Two upright plates tie the side frames of a pallet shuttle together, one on each side of the battery, and one design serves both places, so 300 are made a year. From the middle (x) and the running surface (z), each stands between walls at x ±293.65, which are 6.35 mm thick and can be slotted, on a floor at z 12.4 and under a cover at 169.1, and takes about 180 N·m of bending in its plane. Through it pass a chain 31 wide at x 218.5, between z 36 and 136, cables on the floor from x 70 to 186 and up to z 52, and a battery plug 36 wide at x −240, z 132 to 148, which is reached by hand from above; a reducer of 115 diameter, axis at z 102, moves up to 0.9 into its plane between x 79 and 184 as a chain is tightened, and M4 screws hold a guard and a switch at x −190, −140, −118 and 40, z 143.

Most of this plate's shape is openings, so it is laser-cut from 6.35 mm S355, at little extra cost per window. A tongue 40 high at each end fills the wall's thickness. It sets the two side frames opposite each other before any weld is made.

The chain gets a window 37 wide from z 30 to 150, which leaves 3 on each side. An arch from x 64 to 192, up to z 58, lets the cables lie on the floor. A window of 114 by 56 gives the reducer room, and a notch 44 wide, open at the top, takes the plug.

The weakest section runs through the arch and the reducer's window. There 16 mm of plate remains between them and 39 above, with a section modulus of about 8,000 mm³: 180 N·m gives 23 MPa. All four M4 threads are in every piece, so both places use the same part.

CAD program (CadQuery, mm):

```python
"""Cross member. Its tongues set the two side frames opposite each other. Lies flat: x from the middle, y up from the running surface."""

import cadquery as cq

T_COVER = 1.9
T_WALL = 6.35
T_FLOOR = 7.94
HEIGHT = 175
FLOOR_Z = 4.5
DECK_Z = FLOOR_Z + T_FLOOR
INNER_X = 300
BAY_X = INNER_X - T_WALL
TONGUE_H = 40
TONGUE_Z = 90
CHAIN_WINDOW, CABLE_ARCH, PLUG_NOTCH = (37, 30, 150), (64, 192, 58), (44, 120)
REDUCER_WINDOW, REDUCER_WINDOW_X = (114, 56), 131  # the lift reducer moves into it as its chain is tightened
CHAIN_GUARD_SCREWS = (-190, -118, 40)
HATCH_SWITCH_SCREWS = (-140, -118)
MEMBER_SCREW_Z = 143
COVER_TOP = 171
WALL_TOP = COVER_TOP - T_COVER
FLANGE_X, CARTRIDGE_L = 360, 84
THREAD_X = FLANGE_X - CARTRIDGE_L - 9
SPIGOT_L = 32
SLEEVE_X = THREAD_X - SPIGOT_L
LIFT_Z, LIFT_ROW = 102, 33
FRONT_CHAIN_X = SLEEVE_X - LIFT_ROW / 2
PLUG_X = -240


def window(x, y, width, height):
    return cq.Workplane("XY").moveTo(x, y).rect(width, height).extrude(T_WALL).edges("|Z").fillet(8)


member = (
    cq.Workplane("XY")
    .moveTo(0, (DECK_Z + WALL_TOP) / 2)
    .rect(2 * BAY_X, WALL_TOP - DECK_Z)
    .extrude(T_WALL)
    .moveTo(0, TONGUE_Z)
    .rect(2 * INNER_X, TONGUE_H)
    .extrude(T_WALL)
    .pushPoints([(x, MEMBER_SCREW_Z) for x in {*CHAIN_GUARD_SCREWS, *HATCH_SWITCH_SCREWS}])
    .circle(4 / 2)
    .cutThruAll()
)

width, low, high = CHAIN_WINDOW
member = member.cut(window(FRONT_CHAIN_X, (low + high) / 2, width, high - low))
left, right, high = CABLE_ARCH
member = member.cut(window((left + right) / 2, 0, right - left, 2 * high))
member = member.cut(window(REDUCER_WINDOW_X, LIFT_Z, *REDUCER_WINDOW))
width, low = PLUG_NOTCH
member = member.cut(window(PLUG_X, HEIGHT + 10, width, 2 * (HEIGHT + 10 - low)))

result = member
```
